When a duct robot is stuck, it is pulled out by a cord on a steel plate behind its deck. This part carries that plate and passes the pull to the deck. 150 a year.

Datum: the deck's rear edge at mid-width; heights from the deck's seating face.
- Deck edge: from −1 to 6 mm high, with two M4 threads at ±16, height 2.5.
- Plate: 2 mm thick, its front face 23 mm behind the edge. It has clearance holes in line with the M4 threads, and two M3 threads at ±27.5, height 10.5.
- Pull: 200 N straight back, at height −5.5 on the centre line.
- The tether's plug passes above, from height 19. A hexagon key must pass underneath, below −1.
- Mist and knocks.

The pull acts 8 mm below the M4 screws, so it tries to tip the block with 200 × 8 = 1600 N mm. A solid block is the plainest answer: 64 wide and 16 high, milled from 6061 and anodised.

Its upper part reaches 2 mm forward over the deck. This step keeps the block level, and it presses down on the deck when the cord pulls, which helps the screws against tipping.

Two 4.5 holes let long M4 screws clamp plate, block and deck together, so the pull goes straight into the deck. Two M3 screws come from the front and hold the plate's upper corners. Their heads sit in 6.5 counterbores, 2 deep, clear of the deck.

The top is at 15 and the underside at −1, which leaves the plug and the key their room. A shallow groove runs round the outside.

CAD program (FreeCAD, mm):

```python
"""Rear block."""

import math

import FreeCAD as App
import Part
from FreeCAD import Vector

CLEAR = {2: 2.4, 2.5: 2.9, 3: 3.4, 4: 4.5}  # clearance holes, ISO 273 medium
EDGE = 0.5  # lead-in and edge chamfers
DECK_T = 6
DECK_LIP = 1
BLOCK_W, BLOCK_L, BLOCK_TOP, BLOCK_R = 64, 25, 15, 1.5
SEAM_Y, SEAM_W, SEAM_DEPTH = 5, 1, 0.5
BLOCK_BOTTOM, BLOCK_STEP = -DECK_LIP, 2  # its step lies on the deck
BLOCK_BACK = BLOCK_L - BLOCK_STEP
BLOCK_SCREWS = [(x, 2.5) for x in (-16, 16)]
ANCHOR_SCREWS, ANCHOR_CBORE = [(x, 10.5) for x in (-27.5, 27.5)], 6.5


def block_section(less=0):
    """The rear block's outline, in x and z."""
    x = BLOCK_W / 2 - less
    low, high = BLOCK_BOTTOM + less, BLOCK_TOP - less
    r = BLOCK_R - less
    m = r * (1 - math.sqrt(0.5))  # inset of each arc's midpoint
    outline = [
        Part.LineSegment(Vector(-x + r, 0, low), Vector(x - r, 0, low)),
        Part.Arc(Vector(x - r, 0, low), Vector(x - m, 0, low + m), Vector(x, 0, low + r)),
        Part.LineSegment(Vector(x, 0, low + r), Vector(x, 0, high - r)),
        Part.Arc(Vector(x, 0, high - r), Vector(x - m, 0, high - m), Vector(x - r, 0, high)),
        Part.LineSegment(Vector(x - r, 0, high), Vector(-x + r, 0, high)),
        Part.Arc(Vector(-x + r, 0, high), Vector(-x + m, 0, high - m), Vector(-x, 0, high - r)),
        Part.LineSegment(Vector(-x, 0, high - r), Vector(-x, 0, low + r)),
        Part.Arc(Vector(-x, 0, low + r), Vector(-x + m, 0, low + m), Vector(-x + r, 0, low)),
    ]
    return Part.Face(Part.Wire([curve.toShape() for curve in outline]))


along_y = Vector(0, 1, 0)

block = block_section().translated(Vector(0, -BLOCK_STEP, 0)).extrude(along_y * BLOCK_L)
end_edges = [
    e for e in block.Edges
    if abs(e.CenterOfMass.y + BLOCK_STEP) < 0.01 or abs(e.CenterOfMass.y - BLOCK_BACK) < 0.01
]
block = block.makeChamfer(EDGE, end_edges)

# the seam, a groove all the way round
seam_start = SEAM_Y - SEAM_W / 2
seam = Part.makeBox(
    2 * BLOCK_W, SEAM_W, BLOCK_TOP - BLOCK_BOTTOM + 2,
    Vector(-BLOCK_W, seam_start, BLOCK_BOTTOM - 1),
)
core = block_section(SEAM_DEPTH).translated(Vector(0, seam_start, 0)).extrude(along_y * SEAM_W)
block = block.cut(seam.cut(core))

# the step over the deck
step = Part.makeBox(
    2 * BLOCK_W, BLOCK_STEP, BLOCK_TOP,
    Vector(-BLOCK_W, -BLOCK_STEP, DECK_T - BLOCK_TOP),
)
block = block.cut(step)

for x, z in BLOCK_SCREWS:
    block = block.cut(Part.makeCylinder(CLEAR[4] / 2, BLOCK_L + 2, Vector(x, -BLOCK_STEP - 1, z), along_y))
for x, z in ANCHOR_SCREWS:
    start = Vector(x, -BLOCK_STEP, z)
    block = block.cut(Part.makeCylinder(ANCHOR_CBORE / 2, BLOCK_STEP, start, along_y))
    block = block.cut(Part.makeCylinder(CLEAR[3] / 2, BLOCK_L + 1, start, along_y))

result = block
Part.show(result)
```
